Batteries and electronics in a desert patrol vehicle are reached through openings of 550 × 270 mm in its 1.5 mm steel skin. Each needs a lid that keeps out blowing sand and rain. A foam seal, 10 mm wide and 3 mm thick, is glued to the skin round the opening and must be pressed evenly to 2 mm. Aerials and other fittings leave a space of 650 × 350 mm, centred on the opening. The lid is taken off on site with hand tools, in full sun. We build 60 a year.

Even pressure on the foam is the real task; the lid itself carries nothing.

A flat plate of 2 mm DC01 does it, at 600 × 320 mm. That leaves a 25 mm rim round the opening: 10 mm for the foam, and the rest for screws outside it, so that the holes in the lid do not pierce the sealed area.

Ten M5 screws sit 8 mm from the edge and at most 195 mm apart. Between widely spaced screws a thin plate bows up and the foam opens, so I keep the pitch below 200 mm. The screws pull the lid down onto nuts that stand 2 mm proud of the skin. These set the foam's thickness, and nobody can overtighten it. The nuts' threads run right through the skin, outside the foam, and would let in dust and water. So every screw goes in with medium thread locker, which seals the thread and still comes undone with hand tools; put on fresh locker each time the lid is refitted.

The holes are 5.5 mm. Corners of 8 mm radius are kinder to hands and hold paint better than sharp ones. The plate is laser-cut and painted, with no folds, so it lies flat and fits either way round.

The model, in FreeCAD:

```python
"""Service cover."""

import math
import FreeCAD as App
import Part
from FreeCAD import Vector

CLEAR = {3: 3.4, 4: 4.5, 5: 5.5, 6: 6.6, 8: 9, 10: 11, 12: 13}  # clearance holes for metric screws
COVER_T = 2
COVER_SCREW_EDGE = 8
SERVICE_COVER = (600, 320)


def centred(size, margin=0):
    """The spans of a rectangle about the origin, less a margin all round."""
    return [(margin - side / 2, side / 2 - margin) for side in size]


def cover_screws(size):
    """Round a cover's rim, 200 apart at most."""
    us, vs = ([a + (b - a) * k / n for n in [math.ceil((b - a) / 200)] for k in range(n + 1)] for a, b in centred(size, COVER_SCREW_EDGE))
    return [(u, v) for u in us for v in vs if u in (us[0], us[-1]) or v in (vs[0], vs[-1])]


size = SERVICE_COVER

plate = Part.makeBox(size[0], size[1], COVER_T, Vector(-size[0] / 2, -size[1] / 2, 0))
plate = plate.makeFillet(8, [e for e in plate.Edges if e.BoundBox.ZLength > COVER_T / 2])
holes = [Part.makeCylinder(CLEAR[5] / 2, COVER_T + 2, Vector(u, v, -1)) for u, v in cover_screws(size)]

result = plate.cut(holes)
Part.show(result)
```
